This part, with its opposite number on the right, carries the camera head of a small inspection robot in front of the body. Measure x forward from the shoulder in the body's side, and z up from the floor.

- Body: flat side face from x = 0 to 19.5 mm, M4 threads at x = 14.5, z = 20 and 33.
- Head: side face in the same plane, starting at x = 35.5, M4 threads at x = 47.5, z = 26 and 42. It widens at x = 63.5.
- Track: its side plate runs 5.2 mm outside that plane, and nothing may touch it.
- Height available: z = 8 to 60.

Someone may lean on the head with 200 N at x = 103; this side takes half. Expect water and grit. We need 40 a year.

Body and head offer side faces in one plane, so a flat plate joins them. I mill it from 6061-T6, 5 mm thick, which leaves 0.2 mm to the track. That gap rules out raised heads, so all four M4 holes are countersunk.

The plate is 57.5 mm long and 42.5 mm high. A 20 mm square window with 5 mm corners lies mostly over the gap between body and head and saves about 5 g. At the rear of its full height the moment is 100 N × 77 mm = 7.7 N·m. The two strips left, 5 and 17.5 mm high, see about 10 MPa.

The body screws are the harder-worked joint: 8.85 N·m over 13 mm puts 0.68 kN on each.

The rear edge has a 0.5 mm chamfer on the bearing face, so a small radius in the body's shoulder cannot hold the plate off. The front corners are cut by 6.5 × 9 mm.

CAD program (build123d, mm):

```python
"""Head bracket left.

The finished plate has x = 0 at the body's shoulder and Z toward the track. Up is -Y: a height z above the floor lies at y = 14 - z.
The constants below count x from the rear axle, 80.5 mm behind the shoulder, and z from the floor.
Only BRACKET_WINDOW_AT, the middle of the window, counts forward and up from the plate's lower rear corner.
"""

from dataclasses import dataclass
from build123d import *

BODY_TOP = 56.5
BRACKET_X0 = 80.5
BRACKET_X1 = 138
BRACKET_T = 5
BRACKET_CUT = (6.5, 9)
BRACKET_Z0, BRACKET_EDGE, BRACKET_WINDOW_AT, BRACKET_WINDOW = 14, 0.5, (31, 15), (20, 20, 5)
BRACKET_BODY_SCREWS, BRACKET_HEAD_SCREWS = [(95, 20), (95, 33)], [(128, 26), (128, 42)]
CLEAR = {2: 2.4, 3: 3.4, 4: 4.5, 5: 5.5}
SUNK_HEAD = {2: 4.48, 3: 6.72, 4: 8.96, 5: 11.2}
PZ = (0, 0, 1)
HANGING = (Align.CENTER, Align.CENTER, Align.MAX)


@dataclass
class Holes:
    """One line of a hole table: the mouths lie at "at", on a face that looks along "out"."""
    name: str
    at: list
    out: tuple
    d: float
    depth: float
    kind: str = "drill"  # drill, flat (square bottom), ream, bore or tap
    through: bool = False
    mouth: float = 0  # diameter of a 90 degree countersink or lead-in
    pitch: float = 0


def sunk(name, at, out, m, depth):
    return Holes(name, at, out, CLEAR[m], depth, "drill", True, SUNK_HEAD[m])


def cut_holes(table):
    """Cuts the holes of a table into the part that is being built."""
    for h in table:
        with Locations(*[Plane(p, z_dir=h.out) for p in h.at]):
            Cylinder(h.d / 2, h.depth, align=HANGING, mode=Mode.SUBTRACT)
            if h.kind == "tap" and not h.through:
                Cylinder((h.d - h.pitch) / 2, h.depth + 2 * h.pitch, align=HANGING, mode=Mode.SUBTRACT)
            if h.kind == "ream" and not h.through:
                Cylinder(round(h.d - 0.2, 1) / 2, h.depth + 0.5, align=HANGING, mode=Mode.SUBTRACT)
            if h.mouth:
                Cone(h.d / 2, h.mouth / 2, (h.mouth - h.d) / 2, align=HANGING, mode=Mode.SUBTRACT)


def at_z(points, z):
    return [(x, y, z) for x, y in points]


BRACKET_SCREWS = [(x - BRACKET_X0, z - BRACKET_Z0) for x, z in BRACKET_BODY_SCREWS + BRACKET_HEAD_SCREWS]
BRACKET_HOLES = [sunk("screws", at_z(BRACKET_SCREWS, BRACKET_T), PZ, 4, BRACKET_T)]


def bracket_outline():
    long, high = BRACKET_X1 - BRACKET_X0, BODY_TOP - BRACKET_Z0
    back, down = BRACKET_CUT
    with BuildSketch() as outline:
        Polygon((0, 0), (long - back, 0), (long, down), (long, high - down), (long - back, high), (0, high), align=None)
    return outline.sketch


def make_head_bracket_right():
    """The origin is the lower rear corner of the face that lies on body and head."""
    with BuildPart() as bracket:
        extrude(bracket_outline(), BRACKET_T)
        chamfer(bracket.edges().group_by(Axis.Z)[0].sort_by(Axis.X)[0], BRACKET_EDGE)
        with BuildSketch():
            with Locations(BRACKET_WINDOW_AT):
                RectangleRounded(*BRACKET_WINDOW)
        extrude(amount=BRACKET_T, mode=Mode.SUBTRACT)
        cut_holes(BRACKET_HOLES)
    return bracket.part


result = mirror(make_head_bracket_right(), Plane.XZ)
```
